The head of a log grapple needs a rear side wall that ties its two jaw pivots together and carries the roof. Datum: midway between the pivots, x across, y up.

- Pivots at x = ±215, y = 0. Each has a 48 mm round boss welded through this part.
- Roof: a 12 mm folded plate. Its inner face is flat at y = 203 out to x = ±104, then folds down 72 degrees round a 15 mm inner radius into a straight skirt 60 mm long. The part closes its end and supports the skirt's lower edge.
- Floor: a flat plate 146 mm long in x, its top face at y = -50.
- Load: up to 90 kN outward at each pivot, both at once, when a jaw jams.
- From level outward to straight below each pivot, the jaw leaves a radius of 68 mm free.
- Outdoors, knocked by logs. 200 a year.

The pivots pull away from each other, so this is a tie with a deep back. One flat 16 mm plate of S355 does it, and a laser cuts the whole outline and both holes in one go.

The top edge follows the roof's inner face and then steps out under the skirt's end with 0.2 mm to spare, which locates the roof for welding. From there the edge drops straight down and then slopes at 37 degrees to each pivot, with a 20 mm radius between the two. Each end is rounded at 33 mm. The boss holes are 48.4 mm, so 8.8 mm of plate stays round them.

Just inboard of a boss the plate is about 97 mm deep. There 90,000 / (16 x 97) = 58 MPa of pull adds to about 43 MPa of bending, because the pull runs 12 mm below the middle of the section. About 100 MPa is easy for S355. The lower edge is flat at y = -50 for 170 mm, longer than the floor plate it meets.

The part in CadQuery (millimetres):

```python
"""Rear plate."""

import math
import cadquery as cq

PIVOT_X = 215
THICK = 16
MEDIUM = 12
FIT_UP = 0.2  # gap all round each boss, and under the ends of the roof's skirt
HEAD_TOP = 215  # over the pivots
HOOD_FLAT, HOOD_R, HOOD_FOLD, SKIRT = 104, 15, 72, 60
SIDE_EAR_R, SHOULDER_SLOPE, SHOULDER_R = 33, 37, 20
KEEL, KEEL_HALF = 50, 85  # the side plates' lower edge, under the pivots
BOSS_D = 48


def polar(start, length, angle):
    return start[0] + length * math.cos(math.radians(angle)), start[1] + length * math.sin(math.radians(angle))


def heading(a, b):
    return math.degrees(math.atan2(b[1] - a[1], b[0] - a[0]))


BEND_CENTRE = (HOOD_FLAT, HEAD_TOP - MEDIUM - HOOD_R)


def on_skirt(out, along):
    """A point of the hood's section, from the inner face and the end of the bend."""
    return polar(polar(BEND_CENTRE, HOOD_R + out, 90 - HOOD_FOLD), along, -HOOD_FOLD)


pivot, keel = (PIVOT_X, 0), (KEEL_HALF, -KEEL)
under = heading(pivot, keel) + math.degrees(math.acos(SIDE_EAR_R / math.dist(pivot, keel)))
over = polar(pivot, SIDE_EAR_R, 90 - SHOULDER_SLOPE)
step = on_skirt(MEDIUM, SKIRT + FIT_UP)
waist = (step[0], over[1] + (over[0] - step[0]) * math.tan(math.radians(SHOULDER_SLOPE)))

plate = (
    cq.Workplane("XY", origin=(0, 0, -THICK / 2))
    .moveTo(0, -KEEL)
    .lineTo(*keel)
    .lineTo(*polar(pivot, SIDE_EAR_R, under))
    .threePointArc(polar(pivot, SIDE_EAR_R, (under + 90 - SHOULDER_SLOPE) / 2), over)
    .lineTo(*waist)
    .lineTo(*step)
    .lineTo(*on_skirt(0, SKIRT + FIT_UP))
    .lineTo(*on_skirt(0, 0))
    .threePointArc(polar(BEND_CENTRE, HOOD_R, 90 - HOOD_FOLD / 2), (HOOD_FLAT, HEAD_TOP - MEDIUM))
    .lineTo(0, HEAD_TOP - MEDIUM)
    .close()
    .moveTo(*pivot)
    .circle(BOSS_D / 2 + FIT_UP)
    .extrude(THICK)
    .edges("|Z")
    .edges(cq.selectors.NearestToPointSelector((waist[0], waist[1], 0)))
    .fillet(SHOULDER_R)
    .mirror("YZ", union=True)
)

result = plate
```
